Background: this cross frame stands in a drone's fuselage between the battery bay and the nose, and ties floor, nose deck and skins together.
- Datum: fuselage axis; y across, z up.
- Inside of the skins at this station: half width 119 at z 0, belly at z -90. A tape 14 wide and 0.3 thick runs along each side at z 0.
- Two tabs of the floor, 20 x 4, at y ±34, z -70; two of the nose deck, the same size, at y ±34, z -42.
- A cable bundle on each side at y ±100, z 14, up to 14 across.
- The nose electronics, up to 50 wide, come in through the hatch above and pass this frame; hands must follow.
- The camera ball on the nose deck weighs 1 kg: 30 N at 3 g, 85 mm ahead.
- 120 a year.

Everything here lies in one plane, so I cut the frame from 4 mm birch plywood by laser. It glues well to both the skins and the other plywood, and its slots jig the assembly.

Hands and electronics have to pass, so I leave the top off: nothing stands above z 50, and a 160 mm wide window with 24 mm corners reaches down to z -28. What remains is a U. Below the window it is about 60 deep, which holds both rows of slots, and its arms are nearly 40 wide.

The slots are 0.3 larger than the tabs, for glue. The cable holes are 16 across, with 10 to 12 mm of wood on each side. Shallow notches at z 0 clear the seam tapes, so the rest of the edge can sit close to the skin. The 30 N from the camera is shared by two glued tabs and the deck's edges, which are glued to the skin.

The model, in CadQuery:

```python
"""Front frame, drawn lying flat: x is the fuselage's y (across), y is its z (up), and z runs forward from the rear face."""

import math
import cadquery as cq

HANDS = (-1, 1)
RIM = 0.09  # half of the bond line between two half skins
BOND = 0.18  # bond line between a skin and what lies in it
LEAN = 0.04  # draft of a full section at its rim
PLY = 4
TAPE_WIDTH = 14
TAPE_T = 0.3
HULL_WALL = 1.1
HULL_ROWS = (  # x, half width, height, depth, fullness above, fullness below
    (-520, 43, 46, 43, 2.2, 2.2), (-450, 63, 62, 57, 2.4, 2.6), (-350, 87, 88, 77, 2.6, 3.0), (-250, 106, 115, 94, 2.7, 3.1),
    (-150, 121, 135, 103, 2.8, 3.2), (50, 136, 151, 106, 2.8, 3.3), (230, 139, 158, 102, 2.8, 3.3), (380, 131, 154, 97, 2.8, 3.3),
    (520, 110, 135, 86, 2.6, 3.1), (650, 76, 98, 63, 2.3, 2.6), (740, 43, 53, 37, 2.1, 2.2), (770, 26, 30, 24, 2, 2), (790, 12, 12, 12, 2, 2))
FRONT_FRAME_X = 462
FLOOR_Z = -72
TAB = 20
TAB_PLAY = 0.3
NOSE_TAB_Y = 34
NOSE_DECK_Z = -44
CABLE_YS = (112, 112, 100)
CABLE_Z = 14
COAMING_INSET = HULL_WALL + BOND
UNDER_TAPE = TAPE_T + BOND


def blend(rows, x):
    """The row at x, on curves that never overshoot the given rows and run on straight past the ends."""
    rates = [[(v - u) / (b[0] - a[0]) for u, v in zip(a, b)] for a, b in zip(rows, rows[1:])]
    slopes = [rates[0], *([2 * p * q / (p + q) if p * q > 0 else 0 for p, q in zip(a, b)] for a, b in zip(rates, rates[1:])), rates[-1]]
    k = min(max(sum(row[0] <= x for row in rows) - 1, 0), len(rows) - 2)
    step = rows[k + 1][0] - rows[k][0]
    t = (x - rows[k][0]) / step
    if not 0 <= t <= 1:
        return [u + rate * t * step for u, rate in zip(rows[k], rates[k])]
    return [(1 + 2 * t) * (1 - t) ** 2 * a + t * (1 - t) ** 2 * step * p + t * t * (3 - 2 * t) * b + t * t * (t - 1) * step * q
            for a, b, p, q in zip(rows[k], rows[k + 1], slopes[k], slopes[k + 1])]


def sounding(rows, x, y, z):
    """How deep a point lies under the body's surface, and the way out."""
    def level(x, y, rise):
        _, half, above, below, full_above, full_below = blend(rows, x)
        high, n = (above, full_above) if z >= 0 else (below, full_below)
        return ((abs(y) / (half - LEAN * (n - 2) * min(rise, high))) ** n + (rise / high) ** n) ** (1 / n)

    e, rise = 0.01, abs(z)
    here = level(x, y, rise)
    out = ((level(x + e, y, rise) - level(x - e, y, rise)) / 2, (level(x, y + e, rise) - level(x, y - e, rise)) / 2, math.copysign(level(x, y, rise + e) - here, z))
    size = math.hypot(*out)
    return (1 - here) * e / size, tuple(v / size for v in out)


def reach(rows, start, way, inset=0):
    """Where a ray from inside the body comes to inset under its surface."""
    near, far = 0, 200 / math.hypot(*way)
    for _ in range(19):
        middle = (near + far) / 2
        point = tuple(s + w * middle for s, w in zip(start, way))
        near, far = (middle, far) if sounding(rows, *point)[0] > inset else (near, middle)
    return point


def arch(rows, x, side, inset=0, count=12):
    """Points (y, z) of the half section above (side 1) or below (-1), from left to right."""
    row = blend(rows, x)
    turns = [k * math.pi / 2 / count for k in range(count + 1)]
    left = [reach(rows, (x, 0, side * RIM), (0, row[1] * math.cos(t), side * row[2 if side > 0 else 3] * math.sin(t)), inset)[1:] for t in turns]
    return left + [(-y, z) for y, z in left[-2::-1]]


def flank(rows, x, z, inset):
    """The half width at z above or below the seam, whichever is less."""
    return min(reach(rows, (x, 0, side * z), (0, 1, 0), inset)[1] for side in (1, -1))


def hoop(rows, x, thickness, inset):
    """A plate that stands across the body from x on, laid flat, inset under the surface and notched for the seam tapes."""
    above, below = [[min(pair, key=lambda p: math.hypot(*p)) for pair in zip(arch(rows, x, side, inset), arch(rows, x + thickness, side, inset))] for side in (1, -1)]
    first, last = [min(above[j][0], below[j][0], key=abs) for j in (0, -1)]
    notch = min(flank(rows, x + step, TAPE_WIDTH / 2, inset + UNDER_TAPE) for step in (0, thickness))
    return (
        cq.Workplane("XY")
        .spline(above[1:-1])
        .lineTo(last, 0)
        .lineTo(*below[-2])
        .spline(below[-2:0:-1])
        .lineTo(first, 0)
        .close()
        .extrude(thickness)
        .pushPoints([(hand * (notch + 5), 0) for hand in HANDS])
        .rect(10, TAPE_WIDTH + 2 * TAB_PLAY)
        .cutBlind(thickness)
    )


def both(*places):
    """These places (across, up) and their mirror images."""
    return [(hand * u, v) for u, v in places for hand in HANDS]


top = cq.Workplane("XY", origin=(0, 50, 0)).box(300, 120, PLY, centered=(True, False, False))
opening = (
    cq.Workplane("XY", origin=(0, 50, 0))
    .box(160, 156, PLY, centered=(True, True, False))
    .edges("|Z")
    .fillet(24)
)

result = (
    hoop(HULL_ROWS, FRONT_FRAME_X, PLY, COAMING_INSET)
    .cut(top)
    .cut(opening)
    .pushPoints(both((NOSE_TAB_Y, NOSE_DECK_Z + PLY / 2), (NOSE_TAB_Y, FLOOR_Z + PLY / 2)))
    .rect(TAB + TAB_PLAY, PLY + TAB_PLAY)
    .cutBlind(PLY)
    .pushPoints(both((CABLE_YS[2], CABLE_Z)))
    .circle(8)
    .cutBlind(PLY)
)
```
